- Covers the rear of a motor in a robot's tilting wrist and keeps weld fume and dust off its plugs.
- Datum: the joint face on the wrist body, centred on the motor's axis.
- Joint face: 168 by 168 mm with 50 mm corners, round an opening of 116 by 140 mm.
- Four M6 threads at ±73 mm across and ±30 mm up and down.
- The motor, 100 mm square, stands 25 mm out of the opening.
- The wrist swings about an axis 84 mm ahead of the joint face. Nothing may reach more than 205 mm from that axis.
- It carries no load but knocks, and it is far out on the arm, so it should be light.
- Fitters take it off to reach the motor. 300 a year.

Knocks rule out thin sheet, and the place calls for low mass. A sand casting in A356 suits both at this volume. It needs only its joint face, a groove and four holes machined.

The cap is a box on a 10 mm flange, 78 mm high in all. At its foot the box measures 130 by 160 mm. It is narrower across so that the counterbored screw heads, at ±73 mm, fit beside it on the flange. Its sides lean by 6°, inside and out, so that pattern and core release. The walls come to 6 to 7.5 mm and the top to 6 mm.

The inside is 72 mm deep and leaves 47 mm free behind the motor. The rear corners stay within 180 mm of the tilt axis, clear of the limit.

An O-ring groove runs round the opening, inside the four screws, so their holes need no sealing.

CAD program (CadQuery, mm):

```python
"""Motor cap."""

import cadquery as cq

STOCK, DRAFT = 4, 2  # on machined faces of castings; degrees
GROOVE_W = 3
GROOVE_H = 2
CLEAR = {3: 3.4, 4: 4.5, 5: 5.5, 6: 6.6, 8: 9, 10: 11, 12: 13.5, 16: 17.5, 20: 22, 24: 25}
HEAD_D = {3: 5.5, 4: 7, 5: 8.5, 6: 10, 8: 13, 10: 16, 12: 18, 16: 24, 20: 30, 24: 46}  # ISO 4762; M24: over the washer


def oblong(w, h, r):
    """A rounded rectangle."""
    return cq.Sketch().rect(w, h).vertices().fillet(r)


COVER_T = 10
CAP_H = 78
CAP_M, CAP_GRIP = 6, 8  # cap screws
CAP = oblong(168, 168, 50)


def pad(sketch, z, height, edge, draft=DRAFT):
    """A drafted boss from height z, its top edge rounded."""
    return (
        cq.Workplane("XY", origin=(0, 0, z))
        .placeSketch(sketch)
        .extrude(height, taper=draft)
        .faces(">Z")
        .edges()
        .fillet(edge)
    )


def cap_outside():
    flange = pad(CAP, 1 - STOCK, COVER_T + STOCK - 1, 2)
    return flange.union(pad(oblong(130, 160, 40), COVER_T - 1, CAP_H - COVER_T + 1, 16, 6))


def cap_room():
    return pad(oblong(120, 148, 34), -STOCK, CAP_H - 6 + STOCK, 10, 6)


# joint face
joint_face = cq.Workplane("XY", origin=(0, 0, -STOCK - 2)).box(178, 178, STOCK + 2, centered=(True, True, False))

# seal groove
groove = (
    cq.Workplane("XY")
    .placeSketch(oblong(131 + GROOVE_W, 159 + GROOVE_W, 39 + GROOVE_W / 2))
    .extrude(GROOVE_H)
    .cut(
        cq.Workplane("XY")
        .placeSketch(oblong(131 - GROOVE_W, 159 - GROOVE_W, 39 - GROOVE_W / 2))
        .extrude(GROOVE_H)
    )
)

piece = cap_outside().cut(cap_room()).cut(joint_face).cut(groove)

# cap screws
result = (
    piece.copyWorkplane(cq.Workplane("XY", origin=(0, 0, COVER_T)))
    .rarray(146, 60, 2, 2)
    .cboreHole(CLEAR[CAP_M], HEAD_D[CAP_M] + 2, COVER_T - CAP_GRIP)
)
```
